A folding scooter's driven wheel needs a tyre that cannot puncture and that a repair shop can replace. z = 0 is the wheel's middle.

- Rim: seat 94 mm across and 33 mm long, with 5 mm entry cones at both ends. Six bosses of 4 mm radius, centred 46 mm from the axis and 60° apart, stand 3 mm above it.
- Side covers: flanges 106 mm across, inner faces at z = ±16.5, outer faces at ±20. One cover comes off for fitting.
- Fitted size: 140 ± 5 mm over the tread, at most 50 mm wide.
- Load 1,275 N, torque 6.4 N m, up to 1,100 rpm.
- Wet and dry pavement, 0 to 40 °C.
- Yearly need: 30,000.

No punctures and only some 24 mm of height point to solid rubber. Natural rubber of 70 Shore A can be stretched over the rim and gripped there without glue, so it comes off again.

The bore is moulded at 89.2 mm, a 5% stretch on the seat. Speed, warmth and set consume almost 4 of those 5 points, so the grip has help: six keyways take the rim's bosses, and each bead is 0.8 mm too wide for its flange and is squeezed. Flared mouths, 1.5 mm deep over 4 mm, start the tyre on the rim.

Stretching also enlarges the outside. The tread is therefore moulded at 138 mm, to come out near 142 mm. The tyre is 41 mm wide, with a 45 mm crown radius and 9.5 mm shoulders.

The mould has two side plates and tread segments that draw outward. The grooves, up to 1.4 mm deep, have walls drafted 26° for that and repeat four times round the tyre; the long ones fade out on the shoulders.

The model, in FreeCAD:

```python
"""Tyre."""

import FreeCAD as App
import Part
from FreeCAD import Vector
from math import asin, cos, degrees, radians, sin, tan

TYRE_R = 70
TREAD_UNDER = 1                         # the tread is moulded under size, and grows on the rim
TYRE_HALF = 20.5                        # half the moulded width
CROWN_R = 45
SHOULDER_R = 9.5
SEAM_W, SEAM_H = 0.4, 0.1               # mould seams round the crown and both shoulders
SEAM_LEAN = 36                          # slope of the shoulder at its seam
VENTS, VENT_ANGLE, VENT_LEAN = 24, 5.5, 20      # whiskers that the mould's vents leave on each shoulder
VENT_D, VENT_L, VENT_STUB = 0.6, 1.7, 0.3       # trimmed to stubs on the +z side
BAND_R, BAND_STEP = 59, 0.2             # sunk band on the sidewall
BEAD_R, BEAD_GAP, BEAD_EDGE = 55, 0.2, 0.6      # raised bead round the cover's flange
TYRE_STRETCH = 2.4
BEAD_GROWTH = 2                         # each bead's foot is moulded under size, and stretches out to the flange's edge
KEY_STRETCH = 1.8                       # over the rim's screw bosses
MOUTH_FLARE, MOUTH_L = 1.5, 4           # both mouths are wider than the rim's ends
BEAD_SQUEEZE = 0.8                      # under each flange
TREAD_REPEATS = 4
TREAD_ANGLE = 70                        # first hook, from the first screw
GROOVE_DRAFT = 26                       # so that the mould's tread segments draw
FADE_FROM, FADE_TO = 40, 78             # slopes of the shoulder between which the grooves run out
GROOVES = [
    (2.2, 1.25, (), (0, -9.8), (3.2, -17.4), (8.3, -25)),
    (2.3, 1.4, (0,), (0, -9.8), (12, 7.6), (28, 25)),
    (2.3, 1.4, (0, 1), (31.3, 8.8), (35.3, 14.3), (39.7, 19.8)),
    (2.3, 1.4, (0, 1), (59.3, 8.8), (63.5, 14.3), (68.3, 19.8)),
    (2.0, 1.25, (), (59.2, -10.2), (71.4, 7.4), (87, 25)),
    (2.0, 1.3, (0, 1), (81.5, 1.4), (89, 10.5), (98, 19.6)),
]
FLANGE_R = 53
SCREWS, SCREW_R = 6, 46
RIM_HALF = 16.5
SEAT_R = 47
KEY_R = 4

ORIGIN, X_AXIS, Y_AXIS, Z_AXIS = Vector(0, 0, 0), Vector(1, 0, 0), Vector(0, 1, 0), Vector(0, 0, 1)


def polar(r, angle, z=0):
    return Vector(r * cos(radians(angle)), r * sin(radians(angle)), z)


def slope(angle):
    return tan(radians(angle))


CROWN_END = degrees(asin((TYRE_HALF - SHOULDER_R) / (CROWN_R - SHOULDER_R)))
CROWN_CENTRE = Vector(TYRE_R - TREAD_UNDER - CROWN_R, 0, 0)
SHOULDER_CENTRE = CROWN_CENTRE + polar(CROWN_R - SHOULDER_R, CROWN_END)


def tread_section(lean):
    """Radius and z of the tread where its normal leans by this angle."""
    return CROWN_CENTRE + polar(CROWN_R, lean) if lean <= CROWN_END else SHOULDER_CENTRE + polar(SHOULDER_R, lean)


def on_tread(around, across):
    """The point so many degrees round the wheel and so many mm over the tread, its normal, and the share of a groove's depth there."""
    crown, side = CROWN_R * radians(CROWN_END), 1 if across >= 0 else -1
    lean = degrees(min(abs(across), crown) / CROWN_R + max(abs(across) - crown, 0) / SHOULDER_R)
    at, fade = tread_section(lean), max(lean - FADE_FROM, 0) / (FADE_TO - FADE_FROM)
    return polar(at.x, around, side * at.y), polar(cos(radians(lean)), around, side * sin(radians(lean))), 1 - fade ** 2


def groove(width, depth, round_ends, start, middle, end, side):
    """One groove with drafted walls, lofted along the curve through its three places; side -1 is its mirror image."""
    def place(t):
        around, across = (a * (1 - t) * (1 - 2 * t) + m * 4 * t * (1 - t) + b * t * (2 * t - 1) for a, m, b in zip(start, middle, end))
        return on_tread(around, side * across)

    floor, flare, high, sections = width / 2 - depth * slope(GROOVE_DRAFT), (depth + 1) * slope(GROOVE_DRAFT), depth + 1, 8
    profile = [(-floor, 0), (floor, 0), (floor + flare, high), (-floor - flare, high), (-floor, 0)]
    wires = []
    for t in [k / sections for k in range(sections + 1)]:
        point, normal, share = place(t)
        along = normal.cross(place(t + 0.01)[0] - point).cross(normal)
        sideways = normal.cross(along).normalize()
        base = point - normal * (depth * share)
        wires.append(Part.makePolygon([base + sideways * x + normal * y for x, y in profile]))
    cut = Part.makeLoft(wires, True, False, False, 8)
    ends = []
    for point, normal, share in map(place, round_ends):
        ends.append(Part.makeCone(floor + 0.05, floor + flare + 0.2, high + 0.3, point - normal * (depth * share + 0.08), normal))
    return cut.fuse(ends) if ends else cut


def seam_points(lean):
    """One foot, the crest and the other foot of a mould seam."""
    half = degrees(SEAM_W / 2 / (CROWN_R if lean <= CROWN_END else SHOULDER_R))
    return tread_section(lean - half), tread_section(lean) + polar(SEAM_H, lean), tread_section(lean + half)


def tyre_blank():
    """The smooth tyre, without tread, vents and keyways."""
    bore, bead, recess = SEAT_R - TYRE_STRETCH, RIM_HALF + BEAD_SQUEEZE, FLANGE_R + BEAD_GAP
    band, ledge, toe = TYRE_HALF - BAND_STEP, TYRE_HALF - BEAD_EDGE, recess - BEAD_GROWTH
    (_, crest, foot), seam = seam_points(0), seam_points(SEAM_LEAN)
    side = tread_section(90 - degrees(asin((BAND_R - SHOULDER_CENTRE.x) / SHOULDER_R)))
    sidewall = [(BAND_R - 2 * BAND_STEP, band), (BEAD_R + BAND_STEP, band), (BEAD_R, TYRE_HALF), (recess + BEAD_EDGE, TYRE_HALF),
                (recess, ledge), (toe, ledge), (toe, bead), (bore + MOUTH_FLARE, bead), (bore, bead - MOUTH_L)]
    half = [
        Part.LineSegment(crest, foot).toShape(),
        Part.Arc(foot, tread_section(CROWN_END / 2), tread_section(CROWN_END)).toShape(),
        Part.Arc(tread_section(CROWN_END), tread_section((CROWN_END + SEAM_LEAN) / 2), seam[0]).toShape(),
        *Part.makePolygon(list(seam)).Edges,
        Part.Arc(seam[-1], tread_section((SEAM_LEAN + 90) / 2), side).toShape(),
        *Part.makePolygon([side] + [Vector(x, y, 0) for x, y in sidewall]).Edges,
    ]
    bore_line = Part.LineSegment(Vector(bore, bead - MOUTH_L, 0), Vector(bore, MOUTH_L - bead, 0)).toShape()
    other_half = [e.mirror(ORIGIN, Y_AXIS) for e in reversed(half)]
    section = Part.Face(Part.Wire(half + [bore_line] + other_half))
    return section.rotated(ORIGIN, X_AXIS, 90).revolve(ORIGIN, Z_AXIS, 360)


def tyre_keyway():
    """Takes a screw boss of the rim, and is flared at both ends to find it."""
    straight, flare = RIM_HALF + BEAD_SQUEEZE - MOUTH_L, MOUTH_FLARE / MOUTH_L
    mouth = KEY_R + (TYRE_HALF - straight) * flare
    points = [(0, -TYRE_HALF), (-mouth, -TYRE_HALF), (-KEY_R, -straight), (-KEY_R, straight), (-mouth, TYRE_HALF), (0, TYRE_HALF), (0, -TYRE_HALF)]
    section = Part.Face(Part.makePolygon([Vector(x, 0, z) for x, z in points]))
    return section.revolve(ORIGIN, Z_AXIS, 360)


def make_tyre():
    keyway, root = tyre_keyway(), tread_section(VENT_LEAN)
    tyre = tyre_blank()
    for side, shift, whisker in ((1, 0, VENT_STUB), (-1, 180 / TREAD_REPEATS, VENT_L)):
        for row in GROOVES:
            cut = groove(*row, side)
            tyre = tyre.cut([cut.rotated(ORIGIN, Z_AXIS, TREAD_ANGLE + shift + 360 / TREAD_REPEATS * k) for k in range(TREAD_REPEATS)])
        vents = []
        for angle in [VENT_ANGLE + 360 / VENTS * k for k in range(VENTS)]:
            normal = polar(cos(radians(VENT_LEAN)), angle, side * sin(radians(VENT_LEAN)))
            vents.append(Part.makeCylinder(VENT_D / 2, 2 * whisker, polar(root.x, angle, side * root.y) - normal * whisker, normal))
        tyre = tyre.fuse(vents)
    keyway.translate(Vector(SCREW_R - KEY_STRETCH, 0, 0))
    return tyre.cut([keyway.rotated(ORIGIN, Z_AXIS, 360 / SCREWS * k) for k in range(SCREWS)])


result = make_tyre()
Part.show(result)
```
